A mixer's bowl cradle slides up and down two guides on a column, and this piece keeps it from tipping off them, one on each side. Measured from the machine's centre plane, the guide's outer edge is at 70 mm, and the column's side behind the guide is at 58 mm. The cradle's flat rear face starts at 70.2 mm, is at least 18 mm wide and 152 mm high, and stands 0.2 mm behind the guide's rear face. It has M8 threads 79 mm from the centre plane, at 18, 76 and 134 mm from its lower end. The overhanging bowl pulls each piece by about 200 N near its upper end. The slide is moved by hand in a kitchen. 3,000 are needed a year.

The piece has to reach behind the guide and stay flat, so a plain strip does the job. I laser-cut it from mild steel plate 9.53 mm thick and zinc-plate it. It is 31 mm wide and runs from 61 to 92 mm from the centre plane, which puts 9 mm behind the guide and leaves 3 mm to the column's side. The cradle's face already stands 0.2 mm back, so the strip needs no step to give the running play.

The pull bends the strip away from the cradle's face, so the lever runs from its inner edge to the screws. Even if only 20 mm of its length carries the 200 N, at this lever of 18 mm, the bending stress is 200 × 18 × 6 / (20 × 9.53²) = 12 MPa, which is little for mild steel. Three 9 mm holes take the M8 screws. They lie evenly about the middle of the length, so the same strip, turned over, fits the other side.

The part in CadQuery (millimetres):

```python
"""Gib. The origin is on the middle screw's axis, 79 mm from the machine's centre plane, in the face that lies on the cradle; +X points outward."""

import cadquery as cq

CRADLE_H = 152
CRADLE_HALF = 88
GIB_T = 9.53
GIB_IN = 61
GIB_X = 79
GIB_SCREWS = [18, CRADLE_H / 2, CRADLE_H - 18]

gib = (
    cq.Workplane("XY")
    .center((GIB_IN + CRADLE_HALF + 4) / 2 - GIB_X, 0)
    .rect(CRADLE_HALF + 4 - GIB_IN, CRADLE_H)
    .extrude(GIB_T)
    .edges("|Z")
    .fillet(2)
    .faces(">Z")
    .workplane(origin=(0, 0, 0))
    .pushPoints([(0, z - CRADLE_H / 2) for z in GIB_SCREWS])
    .hole(2 * 4.5)
)

result = gib
```
